A spray nozzle must hang below each of four drone arms, clear of the motor pod. Design the hanger between the pod's socket and the nozzle. Heights are from the arm axis.

The socket takes a 20 mm round end, glued in, 27 mm deep; its inner end is at -28. The nozzle has a 16.9 mm stem, 16 mm long, with an M3 side thread 7 mm above its shoulder, and measures 66 mm from shoulder to outlet. The outlet should be 250 to 300 mm below the arm.

A 6 mm hose rises from the stem inside the hanger and leaves toward the craft's centre, crossing the surface at -84 at about 53° from upright. To lay every spray fan across the flight line, the nozzle's thread faces 0°, +60° or -60° from straight outboard.

It carries 40 g and the odd knock, in pesticide mist. 8,000 a year.

A plain tube does everything here: it fits the socket, takes the stem and hides the hose. I saw it from 20 x 1.5 mm phenolic laminate tube, which is light and doesn't rust. The 17 mm bore leaves the nozzle's stem 0.1 mm of play.

At 184 mm long it puts the outlet at 28 + 184 + 66 = 278 mm below the arm.

The hose port is an 11 mm hole, 128 mm above the lower end. The 6 mm hose leaves at a slant: it takes 6 / sin 53° = 7.5 mm of height at the surface, and its climb through the 1.5 mm wall adds 1.5 / tan 53° = 1.1 mm. With its bend that makes about 9 mm, so it passes without being pinched.

Three 3.4 mm screw holes, 7 mm from the end, sit at -60°, 0° and +60°. Each rod uses only one of them, but all four rods are then the same piece, drilled in one jig.

The model, in CadQuery:

```python
"""Drop rod. z = 0 is its lower end, 212 mm below the arm axis; x points straight outboard."""

import cadquery as cq

CLEAR = {3: 3.4, 4: 4.5, 5: 5.5, 6: 6.6}  # ISO 273 medium
COVER_Z = -20
FIN_H = 5
ROD_ROOT_Z = COVER_Z - FIN_H
ROD_FLANGE_T = 3
ROD_L, ROD_PORT_Z, ROD_SCREW_UP = 184, -84, 7
ROD_END_Z = ROD_ROOT_Z - ROD_FLANGE_T - ROD_L
NOZZLE_TURNS = (0, -60, 60, 0)  # every fan lies across the line of flight
LEG_D = 20
LEG_WALL = 1.5

piece = cq.Workplane("XY").circle(LEG_D / 2).circle(LEG_D / 2 - LEG_WALL).extrude(ROD_L)

port = cq.Workplane("YZ", origin=(0, 0, ROD_PORT_Z - ROD_END_Z)).circle(11 / 2).extrude(-LEG_D)
piece = piece.cut(port)

screw = cq.Workplane("YZ", origin=(0, 0, ROD_SCREW_UP)).circle(CLEAR[3] / 2).extrude(LEG_D)
for a in sorted(set(NOZZLE_TURNS)):
    piece = piece.cut(screw.rotate((0, 0, 0), (0, 0, 1), a))

result = piece
```
